Lower body half of a folding toy quadcopter; 200,000 a year. Millimetres: ground z 0, x and y from the middle of the four pivots, nose at −y.

- Upper frame, skirted by the canopy forward of y −5.5 and by the tail trim aft of y 29.9: joint z 20.7, y −38.4 to 37.7, half width 16, waist 13.3. Its hinge sockets take Ø3.3 at z 21.7; 1.7 x 7 screws enter from above.
- Arms: pivots (±19.2, ±25.7), eye Ø3.6, round root Ø6.5, beam 6 wide, underside z 18.3; 118° swing from open, 31° beyond straight out. Sprung ridge reaches z 17.7, 3.3 to 4.4 from the pivot.
- Battery, drawn rearward by hand: x ±11.4 at the top and ±11.3 at the foot, y −11 to 37.5, underside z 10.4, lower right edge bevelled 1.7. Underneath, a latch notch 9.8 wide and 0.9 deep at y −2.2, and a pull lip 12 wide at y 35.6 that reaches z 8.8.
- Camera surround: plate 10.4 x 7.4, front y −30.7, axis z 15.6; its oval snout, 8.1 x 6.4, reaches y −35.4.
- Camera board: underside z 13.3, 1.4 x 4 screws (±11, −16.2), lights (±8.6, −28.7).
- 0.5 mm leads: rear motors at (±12.3, 24), z 22.6, in gates in the upper frame, 1.7 wide at the foot and 1.5 at the top; aerial y −33, z 20.7.
- Load: 5 N up or past open, 19 from pivot.

The arms and battery set this shape. It is an ABS injection moulding with 1 mm walls, drawn downward. Only the camera opening and nose grille need a slide.

Each hinge has a hollow post, 3.4 mm at its root, which leaves about 1 mm of wall round the screw's pilot. A wall beside the arm is the open stop. It is touched about 3.5 mm from the pivot, so it takes 5 x 19 / 3.5 = 27 N. The rear lugs are extended to thicken it. Two grooves in each lug receive the arm's ridge, with 55° flanks when open and 42° when folded.

Ribs guide the battery with nearly 0.2 mm of play a side, and a rail at the mouth refuses it upside down. The latch is an 11 mm wide tongue cut from the floor. Its ridge has an easy ramp for entry and a steep flank that holds.

In the nose, ribs form the surround's pocket, and two notched rests carry the aerial. Slots in the belly ventilate the camera board. Four more lie under the battery, but its flat underside rests on them and stops the flow; they only bare some 66 mm² of its case to the air outside, and can be left out.

The model, in CadQuery:

```python
"""Lower shell."""

import math
import cadquery as cq

WALL = 1
RIB = 1.2
DRAFT = 1
GAP = 0.1  # between covers
PIVOT_X, PIVOT_Y = 19.2, 25.7
ARM_SWEEP = 31  # of the open arm, away from the waist
FOLD = 118
CORNERS = {"front left": (1, -1), "front right": (-1, -1), "rear left": (1, 1), "rear right": (-1, 1)}
CLOCKWISE = ("front left", "rear right")
BELLY, BILGE, SEAM = 9.4, 11, 20.7
FLOOR = BELLY + WALL
BODY = [(0, -38.4, 70), (10.3, -37.6, 1), (15.3, -31, 1.5), (15.8, -9, 1), (13.3, -5.6, 1.5), (13.3, 6.8, 12), (16, 14.5, 10), (13.6, 36.7, 3), (0, 37.7, 70)]
BROW = 19.3  # the rim overhangs the nose down to here
SHELL_LEVELS = [
    (SEAM, 0, BODY[:3]),
    (BROW, 0.05, BODY[:3]),
    (19, 0.06, [(0, -36.5, 70), (10.6, -35.8, 1), (15.3, -30.2, 1.5)]),
    (13.7, 0.2, [(0, -34.6, 70), (10.2, -34, 1), (15.3, -28.8, 1.5)]),
    (BILGE, 0.3, [(0, -31.4, 70), (9.4, -30.6, 1), (15.3, -27.2, 1.5)]),
    (BELLY, 1.5, [(0, -31.6, 70), (9.4, -30.8, 2.4), (15.3, -27.2, 2.4)]),
]
CHIN = [(-37, 5.9, 4.9), (-30, 6.3, 5.6)]  # y, half width, half height of the ring round the camera
CHIN_FRONT, CHIN_LEAN = -35.6, 16
CHIN_BORE = (4.6, 3.35)
CHEEK = [(9.9, -35.6, 0.6), (11.8, -35.2, 1), (12.8, -33, 1), (12.8, -30, 0.3), (9.6, -30, 0.3)]
CHEEK_FOOT = 12.3
GRILLE_X, GRILLE_SLOT, GRILLE_Z = 6.35, 0.5, (13.6, 18)
GRILLE_PITCH = 1.65  # bars wide enough to fill
VENT_Y, VENT_PITCH, VENT_SIZE = (-20.5, 9), 2.6, (14, 1.2)  # under the camera board and the cell
LUGS = {
    -1: [(13.6, 19, 0), (15.9, 19, 0), (23.3, 23, 1.2), (23.3, 27.6, 1.2), (19.7, 30.9, 1.2), (13.6, 30.9, 0)],
    1: [(13, 16.6, 0), (15.9, 16.6, 0), (23.4, 21.9, 1.2), (23.4, 27.7, 1.2), (20.4, 29.9, 1.2), (13, 29.9, 0)],
}
LOWER_LUGS = LUGS | {1: [*LUGS[1][:4], (19.8, 31.2, 1.2), (13, 31.2, 0)]}  # longer at the rear, for a stout open stop
LUG_BOTTOM, MOUTH_BOTTOM, MOUTH_TOP = 17, 18.2, 22.8
STOP_POST = 1.3
POST_D, POST_TOP, POST_TIP_D, PIVOT_PLAY = 3.4, 22.2, 2.8, 0.2
SPIGOT_BOTTOM = 21.7
LEAD_IN = 0.4
PIVOT_PILOT = 1.35
SMALL_PILOT = 1.1
BOSS_D = 2.9
TAIL_Y = 29.9
BEAM_WIDTH = 6
BEAM_BOTTOM = 18.3
ROOT_D = 6.5
DETENT_TIP = 3.3
RIDGE_LENGTH, RIDGE_CREST, RIDGE_DEPTH = 1.1, 0.4, 0.5
OPEN_FLANK, FOLDED_FLANK = 55, 42  # an arm holds harder open than folded
PIP_D = 0.9
PIP_HEIGHT = 0.2
PIP_PITCH = 1.4
WIFI_Z = 13.3
WIFI_SCREWS, WIFI_REST = [(11, -16.2), (-11, -16.2)], (12.6, -23.4)
AERIAL_NOTCH = (-33, 20.7)  # y and floor, in the two ribs that carry the Wi-Fi aerial over the camera
LENS_Z, CAMERA_Y = 15.6, -29.7  # axis, and front of the module's base
CAMERA_SIZE = 8
SURROUND_PLATE = (10.4, 7.4)
CAMERA_RIB, POCKET_END = (4.8, 6), -28.2
CASE_HALF = 11.4
CASE_FRONT = -11
BAY_PLAY = 0.15
BAY_HALF = CASE_HALF + BAY_PLAY
CASE_KEY = 1.7
KEY_PLAY = 0.25
LEAD_GATE_Y = 24
LEAD_GATE_Z = 22.6
LEAD_TOOTH = 1.5
BAY_RIBS_Y = (-9.5, 10.5, 17.2, LEAD_GATE_Y, 30.5)
LATCH_Y = -2.2
LATCH_ROOT = CASE_FRONT + GAP
LATCH_WIDTH = 11
LATCH_SLIT = 0.7
LATCH_RISE, LATCH_CREST, LATCH_FLANK, LATCH_RAMP = 0.85, 0.4, 55, 32
LATCH_TIP = LATCH_Y + 2
THUMB_NOTCH_Y, THUMB_NOTCH_WIDTH = 30, 16
LEAD_D = 0.5


def both(half):
    """A whole outline, anticlockwise, from its left half."""
    left = [p for p in half if p[0] or p[2]]
    return left + [(-p[0], *p[1:]) for p in reversed(left) if p[0]]


def at_corner(points, sx, sy):
    """An outline of the rear left corner, carried over to another corner."""
    return [(sx * x, sy * y, *rest) for x, y, *rest in points][:: sx * sy]


def inset(points, by):
    """An anticlockwise outline, moved inward."""
    moved = []
    for a, b, c in zip(points[-1:] + points, points, points[1:] + points[:1]):
        u, v = (cq.Vector(q[0] - p[0], q[1] - p[1]).normalized() for p, q in ((a, b), (b, c)))
        shift = cq.Vector(-u.y - v.y, u.x + v.x) * (by / (1 + u.dot(v)))
        moved.append((b[0] + shift.x, b[1] + shift.y, b[2] and max(b[2] - math.copysign(1, u.cross(v).z) * by, 0.3)))
    return moved


def plan(points, z, by=0):
    """A closed wire through an outline's corners at height z, each rounded by its radius."""
    points = inset(points, by)
    corners, turns = [cq.Vector(p[0], p[1], z) for p in points], []
    for a, b, c, p in zip(corners[-1:] + corners, corners, corners[1:] + corners[:1], points):
        u, v = (a - b).normalized(), (c - b).normalized()
        half = u.getAngle(v) / 2
        back = min(p[2] / math.tan(half), 0.48 * (a - b).Length, 0.48 * (c - b).Length)
        turns.append((b + u * back, b + (u + v).normalized() * (back * (1 - math.sin(half)) / math.cos(half)), b + v * back))
    edges = []
    for p, turn, following in zip(points, turns, turns[1:] + turns[:1]):
        edges += [cq.Edge.makeThreePointArc(*turn)] if p[2] else []
        edges.append(cq.Edge.makeLine(turn[2], following[0]))
    return cq.Wire.assembleEdges(edges)


def tiers(*wires):
    """A solid with straight flanks through level outlines."""
    return cq.Solid.makeLoft(list(wires), True)


def prism(points, z0, z1, draft):
    """An outline drawn from z0 to z1, narrowing by the draft."""
    return tiers(plan(points, z0), plan(points, z1, abs(z1 - z0) * math.tan(math.radians(draft))))


def rib(x0, x1, y0, y1, z0, z1, draft=0.6):
    """A rib or block with its root at z0."""
    x0, x1 = sorted((x0, x1))
    return prism([(x0, y0, 0), (x1, y0, 0), (x1, y1, 0), (x0, y1, 0)], z0, z1, draft)


def block(x0, x1, y0, y1, z0, z1):
    return cq.Workplane("XY", origin=(x0, y0, z0)).box(x1 - x0, y1 - y0, z1 - z0, centered=False)


def bar(plane, corners, start, end):
    """A section in one of the three main planes, drawn along that plane's normal."""
    return cq.Workplane(plane).workplane(offset=start).polyline(corners).close().extrude(end - start)


def pin(x, y, d, z0, z1, tip=None):
    """A round boss, pin or hole with its root at z0; without a tip's diameter it takes the draft."""
    height = abs(z1 - z0)
    tip = tip or d - 2 * height * math.tan(math.radians(DRAFT))
    root, direction = cq.Vector(x, y, z0), cq.Vector(0, 0, math.copysign(1, z1 - z0))
    if tip == d:
        return cq.Solid.makeCylinder(d / 2, height, root, direction)
    return cq.Solid.makeCone(d / 2, tip / 2, height, root, direction)


def along_arm(u, v, fold=0):
    """A point of the rear left arm: u from its pivot, v toward the waist."""
    a = math.radians(ARM_SWEEP - fold)
    return PIVOT_X + u * math.cos(a) + v * math.sin(a), PIVOT_Y + u * math.sin(a) - v * math.cos(a)


def mouth(sx, sy, top):
    """What an arm sweeps between its lugs, from the open stop to the folded stop, and the way in for its leads."""
    half, post = BEAM_WIDTH / 2, PIVOT_Y - LUGS[sy][0][1] - STOP_POST
    heel, stop = along_arm(0, -half), along_arm(post, half, FOLD)
    corners = [(12, stop[1]), stop, along_arm(11, half, FOLD), along_arm(14, 0, FOLD / 2), along_arm(11, -half), heel, (12, heel[1])]
    root = ROOT_D + 2 * PIVOT_PLAY
    sweep = bar("XY", at_corner(corners, sx, sy), MOUTH_BOTTOM, top)
    return sweep.union(pin(sx * PIVOT_X, sy * PIVOT_Y, root, MOUTH_BOTTOM, top, root))


def detent_ridge(flank=OPEN_FLANK, grow=0):
    """The ridge under the tip of an arm's detent tongue, along +x from the pivot; grown, its groove in the lug."""
    high = BEAM_BOTTOM - MOUTH_BOTTOM + RIDGE_DEPTH
    crest = RIDGE_CREST / 2
    foot = crest + high / math.tan(math.radians(flank))
    section = [(-crest, BEAM_BOTTOM - high), (crest, BEAM_BOTTOM - high), (foot, BEAM_BOTTOM), (-foot, BEAM_BOTTOM)]
    start = DETENT_TIP - grow
    return bar("YZ", section, start, start + RIDGE_LENGTH + 5 * grow)


def detent_grooves(sx, sy):
    """In each lower lug, one for the open arm and one for the folded. Seated, the tongue is unbent, so that it can't creep."""
    sweep = math.radians(ARM_SWEEP)
    arm = math.degrees(math.atan2(sy * math.sin(sweep), sx * math.cos(sweep)))
    return [
        detent_ridge(flank, 0.3).rotate((0, 0, 0), (0, 0, 1), arm - sx * sy * fold).translate((sx * PIVOT_X, sy * PIVOT_Y, 0))
        for fold, flank in ((0, OPEN_FLANK), (FOLD, FOLDED_FLANK))
    ]


def shell_form(wall=0):
    """The lower shell's outside, or with a wall the room inside it."""
    if not wall:
        return tiers(*(plan(both(nose + BODY[3:]), z, by) for z, by, nose in SHELL_LEVELS))
    rim, _, face, cheek, bilge, belly = ((z, by, both(nose + BODY[3:])) for z, by, nose in SHELL_LEVELS)
    lift = wall * math.tan(math.pi / 8)
    stiffened = lambda outline: [(x, y + 0.3 * wall * (y < -32), r) for x, y, r in outline]  # behind the grille
    return tiers(
        plan(rim[2], SEAM + 1, wall - 0.02),
        plan(rim[2], BROW + 1.1 * wall, wall + 0.02),
        plan(stiffened(face[2]), face[0] + 1.1 * wall, wall + face[1]),
        plan(stiffened(cheek[2]), cheek[0] + lift, wall + cheek[1]),
        plan(bilge[2], BILGE + lift, wall + bilge[1]),
        plan(belly[2], BELLY + wall, lift + belly[1]),
    )


def oval(y, half_width, half_height):
    """An oval across the camera's axis."""
    return cq.Wire.makeEllipse(half_width, half_height, cq.Vector(0, y, LENS_Z), cq.Vector(0, -1, 0), cq.Vector(1, 0, 0))


def chin_face():
    lean = math.radians(CHIN_LEAN)
    return cq.Plane(origin=(0, CHIN_FRONT, LENS_Z), xDir=(1, 0, 0), normal=(0, -math.cos(lean), -math.sin(lean)))


def key_bevel(size, y0=CASE_FRONT - 1, y1=60):
    """What lies outside a bevel along the battery's lower right edge."""
    return bar("ZX", [(FLOOR - 1, -CASE_HALF - 2), (FLOOR - 1, size + 1 - CASE_HALF), (FLOOR + size + 2, -CASE_HALF - 2)], y0, y1)


def bay_opening(top, front=TAIL_Y):
    return block(-BAY_HALF, BAY_HALF, front, 60, FLOOR, top).cut(key_bevel(CASE_KEY - KEY_PLAY))


def latch_bump():
    """The ridge on the battery latch: an easy ramp toward the tail, a steep flank that holds."""
    foot, top, front, back = FLOOR - GAP, FLOOR + LATCH_RISE, LATCH_Y, LATCH_Y + LATCH_CREST
    flank, ramp = ((top - foot) / math.tan(math.radians(angle)) for angle in (LATCH_FLANK, LATCH_RAMP))
    half = LATCH_WIDTH / 2 - 1
    return bar("YZ", [(front - flank, foot), (back + ramp, foot), (back, top), (front, top)], -half, half)


chin = (
    cq.Workplane(obj=tiers(*(oval(*row) for row in CHIN)))
    .intersect(cq.Workplane(chin_face()).rect(40, 40).extrude(-20))
    .intersect(block(-20, 20, -50, 0, 0, BROW + 0.3))
)

# front wall of the battery bay, and the rail that keys its mouth
fittings = cq.Workplane(obj=rib(-17, 17, CASE_FRONT - RIB, CASE_FRONT + 0.02, BELLY, 15))
fittings = fittings.union(key_bevel(CASE_KEY - KEY_PLAY, TAIL_Y).intersect(block(-20, 0, 0, 60, BELLY, FLOOR + CASE_KEY - GAP)))
for sx in (1, -1):
    # side guides of the bay
    for y in BAY_RIBS_Y:
        fittings = fittings.union(rib(sx * (BAY_HALF - 0.1), sx * 17, y - RIB / 2, y + RIB / 2, BELLY, MOUTH_BOTTOM))
    # pocket of the camera surround: a rib in front, a cheek with a lead-in at the side, a seat below
    (inner, outer), side, face = CAMERA_RIB, SURROUND_PLATE[0] / 2, CAMERA_Y - WALL + 0.04
    pocket = [(inner, -38), (outer, -38), (outer, face - 0.3), (side + RIB, face), (side + RIB, POCKET_END), (side + LEAD_IN, POCKET_END), (side, POCKET_END - 0.7), (side, face), (inner, face)]
    fittings = fittings.union(prism(at_corner([(*p, 0) for p in pocket], sx, 1), BELLY, 18.5, draft=0.6))
    fittings = fittings.union(rib(sx * (CAMERA_SIZE / 2 + GAP), sx * (side + 0.5), face - 1, POCKET_END - 0.7, BELLY, LENS_Z - SURROUND_PLATE[1] / 2))
    # front rests of the camera board
    fittings = fittings.union(rib(sx * WIFI_REST[0], sx * 17, WIFI_REST[1] - RIB / 2, WIFI_REST[1] + RIB / 2, BELLY, WIFI_Z))
fittings = fittings.intersect(shell_form(WALL / 2))

shell = cq.Workplane(obj=shell_form()).union(chin)
for sx in (1, -1):
    cheek = at_corner(CHEEK, sx, 1)
    shell = shell.union(tiers(plan(cheek, BROW + 0.3), plan(cheek, CHEEK_FOOT + 0.5, 0.15), plan(cheek, CHEEK_FOOT, 0.55)))
for sx, sy in CORNERS.values():
    shell = shell.union(prism(at_corner(LOWER_LUGS[sy], sx, sy), SEAM, LUG_BOTTOM, draft=DRAFT))
shell = shell.cut(shell_form(WALL)).union(fittings)

# hinges: mouth, hollow post, the detent's grooves, and the propeller's mark
for corner, (sx, sy) in CORNERS.items():
    x, y = sx * PIVOT_X, sy * PIVOT_Y
    shell = (
        shell.cut(mouth(sx, sy, MOUTH_TOP))
        .union(pin(x, y, POST_D, MOUTH_BOTTOM, SPIGOT_BOTTOM, POST_D - 0.1))
        .union(pin(x, y, POST_D - 0.1, SPIGOT_BOTTOM, POST_TOP, POST_TIP_D))
        .cut(pin(x, y, PIVOT_PILOT + 0.06, POST_TOP, LUG_BOTTOM, PIVOT_PILOT - 0.06))
    )
    for groove in detent_grooves(sx, sy):
        shell = shell.cut(groove)
    for k in range(1 if corner in CLOCKWISE else 2):
        shell = shell.union(pin(x + sx * POST_D / 2, y - sy * (k + 1) * PIP_PITCH, PIP_D, LUG_BOTTOM, LUG_BOTTOM - PIP_HEIGHT, PIP_D - 0.2))

y, z = AERIAL_NOTCH
for sx in (1, -1):
    # a tooth closes the gate in the frame's fence, and grips the rear leads there
    shell = shell.union(rib(sx * BAY_HALF, sx * (BAY_HALF + LEAD_TOOTH), LEAD_GATE_Y - LEAD_TOOTH / 2, LEAD_GATE_Y + LEAD_TOOTH / 2, FLOOR, LEAD_GATE_Z))
    # notched rests of the Wi-Fi aerial
    shell = shell.union(rib(sx * (CAMERA_RIB[0] + 0.1), sx * (CAMERA_RIB[1] - 0.1), y - 1.4, y + 1.4, 18.5, z + 1))
shell = shell.cut(bar("YZ", [(y - LEAD_D / 2, z), (y + LEAD_D / 2, z), (y + LEAD_D, z + 1), (y - LEAD_D, z + 1)], -7, 7))

# bosses of the camera board
for x, y in WIFI_SCREWS:
    shell = shell.union(pin(x, y, BOSS_D + 0.2, FLOOR, WIFI_Z))
    shell = shell.cut(pin(x, y, SMALL_PILOT + 0.04, WIFI_Z, BELLY, SMALL_PILOT - 0.04))

# nose: camera opening and grille
shell = shell.cut(tiers(oval(-39, CHIN_BORE[0] + 0.1, CHIN_BORE[1] + 0.1), oval(CAMERA_Y - WALL, *CHIN_BORE)))
for x in (sx * (GRILLE_X + k * GRILLE_PITCH) for sx in (1, -1) for k in range(3)):
    shell = shell.cut(block(x - GRILLE_SLOT / 2, x + GRILLE_SLOT / 2, -38, -31, *GRILLE_Z))

# battery bay: opening, thumb notch and latch
shell = shell.cut(bay_opening(SEAM))
shell = shell.cut(block(-THUMB_NOTCH_WIDTH / 2, THUMB_NOTCH_WIDTH / 2, THUMB_NOTCH_Y, 48, BELLY, FLOOR).edges("|Z").fillet(3))
half = LATCH_WIDTH / 2
latch = block(-half, half, LATCH_ROOT, LATCH_TIP, BELLY, FLOOR)
shell = shell.cut(block(-half - LATCH_SLIT, half + LATCH_SLIT, LATCH_ROOT, LATCH_TIP + LATCH_SLIT, BELLY, FLOOR).cut(latch))
for y in VENT_Y:
    shell = shell.cut(cq.Workplane("XY", origin=(0, y, BELLY)).rarray(1, VENT_PITCH, 1, 4).slot2D(*VENT_SIZE).extrude(WALL))
shell = shell.union(latch_bump())

result = shell
```
